Near the top of a robot's torso the front and rear covers meet at each side, and both need a fixed point there on the metal chest frame. The datum is the frame's upright outer wall, midway between two M4 threads that lie 22 mm to the front and rear: the covers' outside is about 71 mm out from it, they are 3 mm thick, and each has an M3 screw hole 11 mm from the seam at the threads' height. A round bearing flange starts 12.5 mm above the threads. When somebody pushes the chest, the covers load each support with about 40 N fore and aft; the robot stays indoors, and 200 pieces are made a year.

The piece bridges the space between a flat wall and a curved skin, so I print it in nylon powder, which gives the curve without a tool.

It has three parts. A foot 4 mm thick and 56 mm long takes the two M4 screws. A web 5 mm thick reaches out 52 mm. A pad 35 mm wide and about 12 mm thick follows the inside of both covers and holds an M3 insert for each. The foot's screws lie just outside the pad, so a driver passes beside it. The whole piece is 20 mm high, which leaves 2.5 mm under the bearing flange.

The web is the weak section. Treated as a plain cantilever, 40 N x 64 mm = 2.6 N m acts on 20 x 5²/6 = 83 mm³, or 31 MPa. Sintered nylon breaks at roughly 45 MPa, so the margin is modest. In practice the covers also steady the pad.

CAD program (CadQuery, mm):

```python
"""Chest cleat, as it sits on the robot's left side. x runs outward from the robot's middle, y to the rear and z up from the floor, so the datum on the frame's wall, midway between the M4 threads, is at (85, 0, 1260)."""

import math
import cadquery as cq

FORMED_WALL = 3  # vacuum-formed ABS covers
DRAFT = 3  # formed covers lean in from their seams
SEAM = 0.25  # each formed cover ends this far from its seam
CLEARANCE = {2.5: 2.9, 3: 3.4, 4: 4.5, 5: 5.5, 6: 6.6}
CLEAT_SCREW_Y, COVER_SCREW_Y = 22, 11
CHEST_CLEAT_Z = (1250, 1270)
FRAME_X = 81
FRAME_T = 4

# Rows (z, half width, half depth, fullness across, fullness in depth) of a body that is centred both ways.
TORSO = [(760, 93, 84, 2.2, 2.2), (780, 97, 85, 2.2, 2.2), (815, 104, 88, 2.2, 2.2), (890, 111, 90, 2.3, 2.3), (945, 111, 85, 2.4, 2.4), (1000, 112, 77, 2.6, 2.6), (1100, 126, 77, 2.8, 2.8), (1200, 147, 77, 3, 3), (1272, 158, 77, 3, 3), (1292, 160, 77, 3, 3)]


def tan(degrees):
    return math.tan(math.radians(degrees))


def eased(rows, count):
    """Rows at even steps, on curves that pass through the given ones and never overshoot them."""
    steps = [math.hypot(b[0] - a[0], max(abs(v - u) for u, v in zip(a[1:3], b[1:3]))) for a, b in zip(rows, rows[1:])]
    rates = [[(v - u) / h for u, v in zip(a, b)] for a, b, h in zip(rows, rows[1:], steps)]
    slopes = [rates[0], *([2 * p * q / (p + q) if p * q > 0 else 0 for p, q in zip(a, b)] for a, b in zip(rates, rates[1:])), rates[-1]]
    out = []
    for i in range(count):
        s, k = i * sum(steps) / (count - 1), 0
        while k < len(steps) - 1 and s > steps[k]:
            s, k = s - steps[k], k + 1
        t, h = s / steps[k], steps[k]
        out.append([(1 + 2 * t) * (1 - t) ** 2 * a + t * (1 - t) ** 2 * h * p + t * t * (3 - 2 * t) * b + t * t * (t - 1) * h * q for a, b, p, q in zip(rows[k], rows[k + 1], slopes[k], slopes[k + 1])])
    return out


def section(z, a, b, nx, ny, count):
    """Points round one section, anticlockwise from its +x side; count to each quarter."""
    fine = [(math.cos(t) ** (2 / nx) if k < 400 else 0, math.sin(t) ** (2 / ny)) for k in range(401) for t in [k * math.pi / 800]]
    run = [0]
    for p, q in zip(fine, fine[1:]):
        run.append(run[-1] + math.dist(p, q))
    quarter = [fine[0]]
    for k in range(1, count):
        s = run[-1] * k / count
        i = sum(r <= s for r in run) - 1
        t = (s - run[i]) / (run[i + 1] - run[i])
        quarter.append(tuple(u + (v - u) * t for u, v in zip(fine[i], fine[i + 1])))
    quarter.append(fine[-1])
    half = quarter + [(-u, v) for u, v in quarter[-2::-1]]
    return [cq.Vector((a - tan(DRAFT) * b * abs(v)) * u, b * v, z) for u, v in half + [(-u, -v) for u, v in half[1:-1]]]


def torso_skin(wall=0, rings=20, count=8):
    """The front half of the torso, or with wall the room inside it, which reaches 1 beyond the seam."""
    grid = [section(*row, count) for row in eased(TORSO, rings)]
    if wall:
        grid = [[p - (ring[(j + 1) % len(ring)] - ring[j - 1]).cross(grid[min(i + 1, rings - 1)][j] - grid[max(i - 1, 0)][j]).normalized() * wall for j, p in enumerate(ring)] for i, ring in enumerate(grid)]
        for k in (0, -1):
            level = sum(p.z for p in grid[k]) / len(grid[k])
            grid[k] = [cq.Vector(p.x, p.y, level) for p in grid[k]]
    edge = 1 if wall else -SEAM
    wires = []
    for ring in grid:
        first, *between, last = [cq.Vector(p.x, -p.y, p.z) for p in ring[: 2 * count + 1]]
        first, last = cq.Vector(first.x, edge, first.z), cq.Vector(last.x, edge, last.z)
        ways = [cq.Vector(-tan(DRAFT), way, 0).normalized() * (between[0] - first).Length for way in (-1, 1)]
        curve = cq.Edge.makeSpline([first, *between, last], tangents=ways, parameters=list(range(2 * count + 1)), scale=False)
        wires.append(cq.Wire.assembleEdges([curve, cq.Edge.makeLine(last, first)]))
    return cq.Solid.makeLoft(wires)


def on_skin(body, y, z):
    """The plane that touches a body where a line from its +x side meets it; its z points out."""
    line = cq.Edge.makeLine(cq.Vector(400, y, z), cq.Vector(0, y, z))
    hit = max(line.intersect(body).Vertices(), key=lambda v: v.X)
    face = min(body.Faces(), key=lambda f: f.distance(hit))
    normal = face.normalAt(hit.Center())
    return cq.Plane(origin=hit.toTuple(), normal=normal if normal.x > 0 else -normal)


root = FRAME_X + FRAME_T
neck = 141
height = CHEST_CLEAT_Z[1] - CHEST_CLEAT_Z[0]
middle = sum(CHEST_CLEAT_Z) / 2

flange = (
    cq.Workplane("YZ", origin=(root, 0, middle))
    .rect(2 * (CLEAT_SCREW_Y + 6), height)
    .pushPoints([(-CLEAT_SCREW_Y, 0), (CLEAT_SCREW_Y, 0)])
    .circle(CLEARANCE[4] / 2)
    .extrude(4)
)
web = cq.Workplane("YZ", origin=(root, 0, middle)).rect(5, height).extrude(neck + 1 - root)

# The pad is a little smaller all round than the room inside the covers; its rear half mirrors its front.
screw_hole = cq.Workplane(on_skin(torso_skin(), -COVER_SCREW_Y, CHEST_CLEAT_Z[1] - 10)).circle(2).extrude(-11.5)
pad = (
    cq.Workplane("XY", origin=(neck, -17.5, CHEST_CLEAT_Z[0]))
    .box(200 - neck, 17.5, height, centered=False)
    .intersect(cq.Workplane(obj=torso_skin(FORMED_WALL + 0.1)))
    .cut(screw_hole)
    .mirror("XZ", union=True)
)

result = flange.union(web).union(pad)
```
